One housing holds two drives at a robot's elbow. Datum: the elbow axis, in the arm's middle plane; x forward, y left, z up.

- Elbow reducer, from the left: seat y 62, Ø110 spigot, sixteen M5 on Ø122.
- Its motor, from the right: face y 1, Ø70 pilot, four M5 on Ø90. A Ø148 cap covers it, seated at y −82, four M4 on Ø139.
- Forearm reducer: axis along x at z 130, seat x 117, Ø90 spigot, twelve M5 on Ø120.
- Its belt motor, 60 square, goes in from behind at z 204. Its plate rests against x 63, M5 at y ±45.
- Rear hood: seat x −21, 146 wide, z 103 to 251, six M4.
- Connector: Ø36 with a flat, left wall, x 30, z 135.
- Stop pads on the neighbouring link, 96 from the axis, y 77 to 95, must be met at 86° down and 155° up.
- The link itself begins at y 96. At the elbow's zero a Ø6 gauge pin comes through it at x −5, z 87.
- Forearm's zero plate: right side, y −74, x 109, two M3 at z 125 and 135.
- User's valves: four M6 on the roof, x 15 and 60, y ±20.

Peak torque 612 N m. Keep it light. Splashes. 300 a year.

The shoulder carries this housing at full stretch, so it is aluminium: A356, sand-cast with cores and heat treated to T6. The walls are 8 mm, with 14 round the rear opening and about 20 round the elbow reducer, and drafted both ways from the middle, where the mould parts.

The elbow motor and reducer face each other across a 20 mm wall. The motor's pilot is bored right through it, in line with the reducer's seat, so that shaft and gears agree. The front wall is 22 mm thick to carry the forearm reducer's spigot and screws.

The rear is open, 122 mm wide and 128 mm high, so the upper motor goes in on its plate. The plate rests on two cast ledges, with room above and below for belt tension. Two ribs on the left side reach y 94 and meet the stop pads over almost their whole face. Holes in the right wall allow a look at the belt and plugs, and two ridges on the roof carry the valves' four threads. The front rib juts up to 15 mm past the body's outline, so if it ended at the left wall it would lock in the sand, and so would four single lugs with their inner sides 10 mm off the middle. The rib therefore runs on to the middle, and the ridges cross it, drafted both ways, so that both draw with the pattern and need no loose pieces or outside cores. This costs some 60 g. The ridges are cast at least 3 mm too high and milled level at z 257.

CAD program (CadQuery, mm):

```python
"""Elbow housing. J2, J3 and J4 are the shoulder, elbow and forearm axes; the origin is on J3."""

import math
import cadquery as cq

ELBOW_RISE = 130  # J3 up to the J4 line
DRAFT = 1.5  # on cast faces
STOCK = 3  # on cast faces that are machined
RING_DEPTH = 1.2
LEAD = 0.6  # lead-in chamfer of seats and spigots
PITCH = {2: 0.4, 3: 0.5, 4: 0.7, 5: 0.8, 6: 1, 8: 1.25, 10: 1.5, 12: 1.75, 16: 2}  # ISO coarse threads
DRILL_POINT = 140
ZERO_PIN = 6  # the gauge pin that finds the zero of J2 and J3
X, Y, Z = cq.Vector(1, 0, 0), cq.Vector(0, 1, 0), cq.Vector(0, 0, 1)


def facing(normal, x=0.0, y=0.0, z=0.0):
    """The workplane through (x, y, z) that looks along normal. Its own x is X, or Y where it looks along X."""
    return cq.Workplane(cq.Plane((x, y, z), Y if abs(normal.x) > 0.9 else X, normal))


def polar(radius, angle):
    return radius * math.cos(math.radians(angle)), radius * math.sin(math.radians(angle))


def tangent(point, centre, radius, hand):
    """Where a line from point touches the circle; hand 1 or -1 picks the side."""
    dx, dy = point[0] - centre[0], point[1] - centre[1]
    u, v = polar(radius, math.degrees(math.atan2(dy, dx) + hand * math.acos(radius / math.hypot(dx, dy))))
    return centre[0] + u, centre[1] + v


def turned(spots, profile):
    """A round tool at each of the spots, from (diameter, z) corners."""
    corners = [(0, 0), *[(d / 2, z) for d, z in profile]]
    tool = cq.Workplane("XZ").polyline(corners).close().revolve(360, (0, 0), (0, 1)).val()
    return spots.eachpoint(lambda place: tool.moved(place), True)


def seat(spots, d, depth):
    """A bored fit with its lead-in."""
    return turned(spots, [(d + 2 * LEAD, 0), (d, -LEAD), (d, -depth), (0, -depth)])


def blind(spots, d, depth, core, drilled):
    """A finished hole, and below it the drill that goes first."""
    point = core / 2 / math.tan(math.radians(DRILL_POINT / 2))
    return turned(spots, [(d, 0), (d, -depth), (core, -depth), (core, -drilled), (0, -drilled - point)])


def tap(spots, d, depth):
    return blind(spots, d, depth, d - PITCH[d], depth + 2.5 * PITCH[d])


def drafted(outline, height, draft=DRAFT):
    """A drafted pad on the outline."""
    base = outline.val()
    far = base.offset2D(-height * math.tan(math.radians(draft)), "intersection")[0]
    far = far.moved(cq.Location(outline.plane.zDir * height))
    return cq.Workplane(obj=cq.Solid.makeLoft([base, far]))


BELT_PITCH = 5
PULLEY_TEETH = 24


def pitch_radius(teeth):
    return teeth * BELT_PITCH / 2 / math.pi


def belt_span(first, second, length):
    """Centre distance."""
    r1, r2, span = pitch_radius(first), pitch_radius(second), length / 4
    for _ in range(20):
        slant = math.asin((r1 - r2) / span)
        span = (length - r1 * (math.pi + 2 * slant) - r2 * (math.pi - 2 * slant)) / 2 / math.cos(slant)
    return span


SOCKET_M = 36
SOCKET_FLAT, SOCKET_PLAY = 17, 0.5  # its flat, from the middle, keeps it from turning in the wall
LUG_Y = 94
BUFFER_BLOCK, BUFFER_PAD, BUFFER_TAPER, BUFFER_R = (28, 28, 23), (11.5, 26, 18), 5, 96  # the last: from J3
BUFFER_LEAN = math.degrees(math.atan(BUFFER_TAPER / BUFFER_PAD[1]))

SEAT_Y = 62
J3_ZERO = (-5, 87)
ELBOW_R, ELBOW_HALF, ELBOW_WALL = 76, 74, 8  # radius, half the width, wall
ELBOW_BACK, ELBOW_FRONT, ELBOW_TOP, ELBOW_ROUND = -21, 108, 252, 50
ELBOW_NAPE, ELBOW_CHIN, ELBOW_BROW = 100, 50, (84, 220)
J4_SEAT_X, J4_BOSS_D, J4_WALL_X = 117, 146, 95
J4_PILOT_D = 90
CAP_Y = -82
CAP_MOUTH = 120
J3_BOSS_D, J3_BOSS_Y, J3_ROOM_Y = 149, LUG_Y, 21
J3_MOTOR_Y = 1  # so far back that only the input gear's small pinion lies between the cranks' gears
J3_MOTOR_PILOT_D, J3_RECESS_D, J3_PILOT_D, J3_PILOT_DEPTH = 70, 136, 110, 17
ELBOW_OPEN = (61, 112, 240, 38)  # half width, bottom, top, top corners
ELBOW_SILL = 94  # the frame round that opening reaches down to here, a wall under the hood's seat
J4_BELT = (PULLEY_TEETH, 36, 300)
J4_MOTOR_X, J4_MOTOR_Z, MOTOR_PLATE_T = 58, ELBOW_RISE + belt_span(*J4_BELT), 5
ELBOW_HARNESS = (30, 135)
J3_STOPS, STOP_RIB = {1: 86, -1: -155}, (40, 18)  # at these angles of J3 a rib meets the whole face of a pad
HOOD_SPOTS = [(s * u, -v) for s in (-1, 1) for u, v in ((67.5, 127), (67.5, 200), (20, 246))]
ELBOW_LUGS = [(x, y) for x in (15, 60) for y in (-20, 20)]  # for the user's valves
MARK_SPOTS = [(0, -5), (0, 5)]


def elbow_body(wall):
    """The side outline, drafted from the middle, under a roof with round shoulders."""
    r, back, front = ELBOW_R + 2 - wall, ELBOW_BACK - 5.5 + wall, ELBOW_FRONT + 2 - wall
    nape, chin = (back, ELBOW_NAPE + 6 - wall / 4), (front, ELBOW_CHIN + wall / 4)
    rear, fore = tangent(nape, (0, 0), r, 1), tangent(chin, (0, 0), r, -1)
    brow = [(front, ELBOW_BROW[1] - wall / 3), (2 * ELBOW_BROW[0] - ELBOW_FRONT + 2 - wall, 2 * ELBOW_TOP - ELBOW_BROW[1] - wall / 3)]
    outline = (
        facing(-Y)
        .polyline([fore, chin, *brow, (back, brow[1][1]), nape, rear])
        .threePointArc((0, -r), fore)
        .close()
    )
    half, high = ELBOW_HALF - wall, ELBOW_TOP - wall - 1
    roof = (
        facing(X, -100)
        .polyline([(-half, -100), (half, -100), (half, high), (0, high + 2), (-half, high)])
        .close()
        .extrude(250)
        .edges("|X")
        .edges(">>Z[-2]")
        .fillet(ELBOW_ROUND - wall)
    )
    return drafted(outline, half).mirror("XZ", union=True).intersect(roof)


def elbow_skin():
    mark = facing(-Y, 108, 0, ELBOW_RISE).rect(16, 22).offset2D(2)
    skin = (
        elbow_body(0)
        .union(facing(X, ELBOW_FRONT - 8, 0, ELBOW_RISE).circle(J4_BOSS_D / 2).extrude(J4_SEAT_X + STOCK - ELBOW_FRONT + 8))
        .union(drafted(mark, ELBOW_HALF, 1.1))
        .union(
            facing(-Y, y=1 - ELBOW_HALF)
            .circle(J3_BOSS_D / 2 + 0.3)
            .extrude(-CAP_Y - ELBOW_HALF + 1 + STOCK, taper=DRAFT)
        )
        .union(
            facing(Y, y=ELBOW_HALF - 1)
            .circle(J3_BOSS_D / 2 + 0.3)
            .extrude(J3_BOSS_Y - ELBOW_HALF + 1, taper=DRAFT)
            .edges(">Y")
            .fillet(1)
        )
    )
    for hand, angle in J3_STOPS.items():
        rib = (
            facing(-Y, y=LUG_Y)
            .transformed(rotate=(0, 0, angle - 90))
            .transformed(
                offset=(BUFFER_R, hand * (BUFFER_BLOCK[0] / 2 + BUFFER_PAD[0]), 0),
                rotate=(0, 0, hand * BUFFER_LEAN),
            )
            .center((BUFFER_PAD[1] - STOP_RIB[0]) / 2, hand * STOP_RIB[1] / 2)
            .rect(STOP_RIB[0] - 4, STOP_RIB[1] - 4)
            .offset2D(2)
        )
        skin = skin.union(drafted(rib, LUG_Y, -DRAFT))  # on to the parting, so that no sand is caught behind the front one
    for x, _ in ELBOW_LUGS[::2]:  # a ridge across the parting for each pair of threads
        ridge = facing(-Y, x, 0, ELBOW_TOP + 1 + STOCK / 2).rect(20, 10 + STOCK)
        skin = skin.union(drafted(ridge, 30).faces("<Y").edges().fillet(2).mirror("XZ", union=True))
    return skin


def motor_room():
    """The motor and belt room."""
    half, low, high, radius = ELBOW_OPEN
    opening = (
        facing(X, ELBOW_BACK - 7, 0, (low + high) / 2)
        .rect(2 * half, high - low)
        .extrude(24)
        .edges("|X and <Z")
        .fillet(8)
        .edges("|X and >Z")
        .fillet(radius)
    )
    ledges = (
        facing(X, J4_MOTOR_X + MOTOR_PLATE_T - STOCK, 0, J4_MOTOR_Z - 4)
        .pushPoints([(-56, 0), (56, 0)])
        .rect(44, 32)
        .extrude(60)
        .edges("|X")
        .fillet(5)
    )
    lugs = (
        facing(-Z, z=ELBOW_TOP)
        .pushPoints(ELBOW_LUGS)
        .circle(9)
        .extrude(11, taper=DRAFT)
        .edges("<Z")
        .fillet(2)
    )
    return (
        elbow_body(ELBOW_WALL)
        .cut(facing(Y, y=J3_MOTOR_Y - STOCK).circle(ELBOW_R - 1).extrude(ELBOW_HALF - J3_MOTOR_Y + STOCK))
        .cut(facing(X, J4_WALL_X, 0, ELBOW_RISE).rect(160, 150).extrude(30))
        .cut(facing(-X, ELBOW_BACK + 14, 0, ELBOW_SILL + 90).rect(160, 180).extrude(30))
        .cut(ledges)
        .cut(lugs)
        .union(opening)
        .union(facing(X, J4_WALL_X - 1, 0, ELBOW_RISE).circle(J4_PILOT_D / 2 - STOCK).extrude(J4_SEAT_X + STOCK + 2 - J4_WALL_X))
        .union(facing(Y, y=CAP_Y - STOCK - 1).circle(CAP_MOUTH / 2).extrude(-ELBOW_HALF + ELBOW_WALL + 2 - CAP_Y + STOCK))
    )


def reducer_room():
    """The J3 reducer's room."""
    step = SEAT_Y - J3_PILOT_DEPTH + 2
    return (
        facing(Y, y=J3_ROOM_Y)
        .circle(J3_PILOT_D / 2 - STOCK)
        .extrude(J3_BOSS_Y + 1 - J3_ROOM_Y)
        .union(facing(Y, y=J3_ROOM_Y).circle(J3_PILOT_D / 2 + 2).extrude(step - J3_ROOM_Y))
        .union(facing(Y, y=SEAT_Y + STOCK).circle(J3_RECESS_D / 2 - STOCK).extrude(J3_BOSS_Y + 1 - SEAT_Y - STOCK))
    )


def socket_hole():
    """Round, with a flat."""
    r, flat = (SOCKET_M + SOCKET_PLAY) / 2, SOCKET_FLAT + SOCKET_PLAY / 2
    return (
        cq.Sketch()
        .circle(r)
        .push([(flat + r, 0)])
        .rect(2 * r, 2 * r, mode="s")
        .reset()
        .vertices(">X")
        .fillet(7)
    )


housing = elbow_skin().cut(motor_room()).cut(reducer_room())

# the hood's seat, the J4 motor's ledges and the J4 reducer's seat
plate_x = J4_MOTOR_X + MOTOR_PLATE_T
housing = (
    housing
    .cut(facing(-X, ELBOW_BACK, 0, 178).rect(2 * ELBOW_HALF + 24, 152).extrude(8).edges("|X").fillet(8.5))
    .cut(
        facing(-X, plate_x, 0, J4_MOTOR_Z - 4)
        .pushPoints([(-43, 0), (43, 0)])
        .rect(28, 40)
        .extrude(STOCK + 1)
        .edges("|X")
        .fillet(8.5)
    )
    .cut(tap(facing(-X, plate_x, 0, J4_MOTOR_Z).pushPoints([(u, v) for u in (-45, 45) for v in (-3, 11)]), 5, 12))
    .cut(tap(facing(-X, ELBOW_BACK).pushPoints(HOOD_SPOTS), 4, 9.5))
    .cut(facing(X, J4_SEAT_X, 0, ELBOW_RISE).rect(J4_BOSS_D + 2, J4_BOSS_D + 2).extrude(STOCK + 3))
    .cut(seat(facing(X, J4_SEAT_X, 0, ELBOW_RISE), J4_PILOT_D, J4_SEAT_X - J4_WALL_X))
    .cut(tap(facing(X, J4_SEAT_X, 0, ELBOW_RISE).polarArray(60, 15, 360, 12), 5, 15))
)

# the cap's face and the J3 motor's seat, with a step at its mouth for an O-ring
housing = (
    housing
    .cut(facing(-Y, y=CAP_Y).rect(J3_BOSS_D + 4, J3_BOSS_D + 4).extrude(STOCK + 3))
    .cut(tap(facing(-Y, y=CAP_Y).polarArray(139 / 2, 0, 360, 4), 4, 10))
    .cut(facing(-Y, y=J3_MOTOR_Y - STOCK - 1).circle(CAP_MOUTH / 2 - 2).extrude(-STOCK - 1))
    .cut(facing(-Y, y=J3_MOTOR_Y).circle((J3_MOTOR_PILOT_D + 5) / 2).extrude(-RING_DEPTH))
    .cut(seat(facing(-Y, y=J3_MOTOR_Y + RING_DEPTH), J3_MOTOR_PILOT_D, 4 - RING_DEPTH))
    .cut(tap(facing(-Y, y=J3_MOTOR_Y).polarArray(45, 45, 360, 4), 5, 14))
    # to gauge the belt and to look at the plugs
    .cut(facing(-Y, y=-ELBOW_HALF).pushPoints([(82, 150), (53, 94)]).circle(6).extrude(-ELBOW_WALL))
    .cut(tap(facing(-Y, 109, -ELBOW_HALF, ELBOW_RISE).pushPoints(MARK_SPOTS), 3, 6))
)

# the J3 reducer's seat
housing = (
    housing
    .cut(facing(Y, y=J3_BOSS_Y).circle(J3_RECESS_D / 2).extrude(SEAT_Y - J3_BOSS_Y))
    .cut(seat(facing(Y, y=SEAT_Y), J3_PILOT_D, J3_PILOT_DEPTH))
    # goes through, in line with the reducer's pilot
    .cut(seat(facing(Y, y=J3_ROOM_Y), J3_MOTOR_PILOT_D, J3_ROOM_Y - J3_MOTOR_Y))
    .cut(tap(facing(Y, y=SEAT_Y).polarArray(61, 11.25, 360, 16), 5, 12))
    .cut(blind(facing(Y, J3_ZERO[0], LUG_Y, J3_ZERO[1]), ZERO_PIN, 12, ZERO_PIN - 0.2, 13))
)
for angle in (-50, -130):
    u, v = polar(ELBOW_R + 2, angle)
    port = cq.Workplane(cq.Plane((u, J3_ROOM_Y + 7, v), Y, (u, 0, v)))
    housing = housing.cut(port.circle(5).extrude(-23))

# the lugs on the roof and the harness socket
housing = (
    housing
    .cut(facing(Z, 37.5, 0, ELBOW_TOP + 5).rect(75, 70).extrude(STOCK + 3))
    .cut(tap(facing(Z, z=ELBOW_TOP + 5).pushPoints(ELBOW_LUGS), 6, 7))
    .cut(facing(Y, ELBOW_HARNESS[0], ELBOW_HALF, ELBOW_HARNESS[1]).placeSketch(socket_hole()).extrude(-ELBOW_WALL))
)

result = housing
```
